- The hub by which a load arm turns on a fixed upright pin. Datum: pin axis and the pillar's top; the arm points to 0°.
- Pin: 70 mm collar up to z = 8, then 59.6 mm; nut 70 mm across, z = 124 to 138.
- Pillar's top: eight M10 screws on a 190 mm circle, heads 16 mm across, up to z = 10.
- Spherical roller bearing 50 × 90 × 28 from z = 96, its inner ring resting on the pin. Load: 9.9 kN radial; 3 kN hangs from it.
- Arm: 100 × 120 mm box section, z = 40 to 160.
- Two friction pads, 25 mm across, press on the pin at 180°, z = 38 and 74. Pad, springs and M27 × 1.5 screw reach 64.2 mm from the axis.
- Cover on top: 94.6 mm spigot, four M4 on a 106 mm circle at 45°.
- Terminal plate under it: seat at z = 153.5, arms 11 mm wide, M3 at ±51 mm across the arm.
- 150 a year.

Everything at this joint meets in the hub, so it is one thick ring of S355, turned from hollow bar and welded to the arm. The bearing's seat is bored after welding, when the ring has finished moving.

At 168 mm outside, it leaves 39 mm of wall round the bearing and takes the pads' screws whole. It starts at z = 3, clear of the pillar's top, and turns inside the screw heads with (190 − 16 − 168) / 2 = 3 mm to spare. It ends flush with the arm at z = 160.

The hub hangs from the bearing, so a circlip above the outer ring carries the weight. Its groove, 93.5 mm across, offers about 500 mm²: 3,000 / 500 = 6 MPa. A shoulder of 82 mm bore closes the seat below.

Lower down, the bore is 66 mm round the pin and 80 mm round its collar. A 95 mm mouth above gives access to the nut and locates the cover. A 12 mm slot across the top sinks the terminal plate.

CAD program (OpenSCAD, mm):

```openscad
// Slew hub.

$fn = 192;
eps = 0.01;

PITCH = [[3, 0.5], [4, 0.7]];  // ISO metric coarse
FINE = 1.5;  // pitch of the pads' screws

SLEW_HUB_D = 168;
SLEW_HUB_TOP = 160;
HUB_GAP = 3;
BORE_TIGHT = 0.02;
PIN_WAIST = 59.6;
PIN_COLLAR_H = 8;
HUB_BORE = 66;
HUB_MOUTH = 95;
KING_BEARING = [50, 90, 28];
KING_SEAT = 96;
KING_SHOULDER = 82;
KING_COLLAR = 70;
KING_GROOVE = 93.5;
KING_GROOVE_W = 3.15;
KING_SPAN = KING_SEAT + KING_BEARING[2];
SLEW_SEAT = KING_BEARING[1] - BORE_TIGHT;
DOME_SCREWS = 106;
PAD_L = 11;
PAD_RING = [18, 25, 1.2];
DISC_STACK = 10.2;
DRAG_SCREW = 27;
SLEW_PAD_AIM = 180;
SLEW_PAD_Z = [38, 74];
PAD_BACK = PIN_WAIST / 2 + PAD_L;
DRAG_SEAT = PAD_BACK + PAD_RING[2] + DISC_STACK;
JUNCTION_ARM = 11;
JUNCTION_DEEP = 6.5;
JUNCTION_SCREWS = 102;
JUNCTION_Z = SLEW_HUB_TOP - JUNCTION_DEEP;

function toward(a, b, distance) = a + distance * (b - a) / norm(b - a);

// The outline that a turned piece is revolved from. Corners are [diameter, z], with a chamfer as a third size.
function half_section(corners) =
    let (n = len(corners), spots = [for (c = corners) [c[0] / 2, c[1]]])
    [for (k = [0 : n - 1])
        each (len(corners[k]) > 2
            ? [toward(spots[k], spots[(k + n - 1) % n], corners[k][2]),
               toward(spots[k], spots[(k + 1) % n], corners[k][2])]
            : [spots[k]])];

module turned(corners) {
    rotate_extrude() polygon(half_section(corners));
}

module ring_of(diameter, count, z = 0, first = 0) {
    for (k = [0 : count - 1])
        rotate([0, 0, first + 360 * k / count])
            translate([diameter / 2, 0, z])
                children();
}

// A threaded hole down from the origin. A blind thread has three pitches of pilot under it;
// with through, the pilot runs on to that depth.
module tapped(d, depth, pitch, through = 0) {
    pilot = d - pitch;
    deep = through > 0 ? through : depth + 3 * pitch;
    tip = through > 0 ? 0 : 0.3 * pilot;
    turned([[0, 1], [d, 1], [d, -depth], [pilot, -depth], [pilot, -deep], [0, -deep - tip]]);
}

module hub_holes() {
    ring_of(DOME_SCREWS, 4, SLEW_HUB_TOP, first = 45)
        tapped(4, 8, lookup(4, PITCH));
    for (z = SLEW_PAD_Z)
        rotate([0, 0, SLEW_PAD_AIM])
            translate([SLEW_HUB_D / 2, 0, z])
                rotate([0, 90, 0])
                    tapped(DRAG_SCREW, SLEW_HUB_D / 2 - DRAG_SEAT + 4, FINE,
                           through = (SLEW_HUB_D - PIN_WAIST) / 2);
    ring_of(JUNCTION_SCREWS, 2, JUNCTION_Z, first = 90)
        tapped(3, 7, lookup(3, PITCH));
}

module slew_hub_blank() {
    room = KING_COLLAR + 10;
    groove = KING_SPAN + KING_GROOVE_W;
    turned([
        [room, HUB_GAP, 1],
        [SLEW_HUB_D, HUB_GAP, 1],
        [SLEW_HUB_D, SLEW_HUB_TOP, 1],
        [HUB_MOUTH, SLEW_HUB_TOP, 1],
        [HUB_MOUTH, KING_SPAN + 10],
        [SLEW_SEAT, KING_SPAN + 10, 1],
        [SLEW_SEAT, groove],
        [KING_GROOVE, groove],
        [KING_GROOVE, KING_SPAN],
        [SLEW_SEAT, KING_SPAN],
        [SLEW_SEAT, KING_SEAT],
        [KING_SHOULDER, KING_SEAT],
        [KING_SHOULDER, KING_SEAT - 4],
        [HUB_BORE, KING_SEAT - 4],
        [HUB_BORE, PIN_COLLAR_H + 6],
        [room, PIN_COLLAR_H + 6]
    ]);
}

module junction_slot() {
    translate([0, 0, JUNCTION_Z])
        linear_extrude(JUNCTION_DEEP + eps)
            hull()
                for (side = [-1, 1])
                    translate([0, side * JUNCTION_SCREWS / 2])
                        circle(d = JUNCTION_ARM + 1);
}

difference() {
    slew_hub_blank();
    junction_slot();
    hub_holes();
}
```
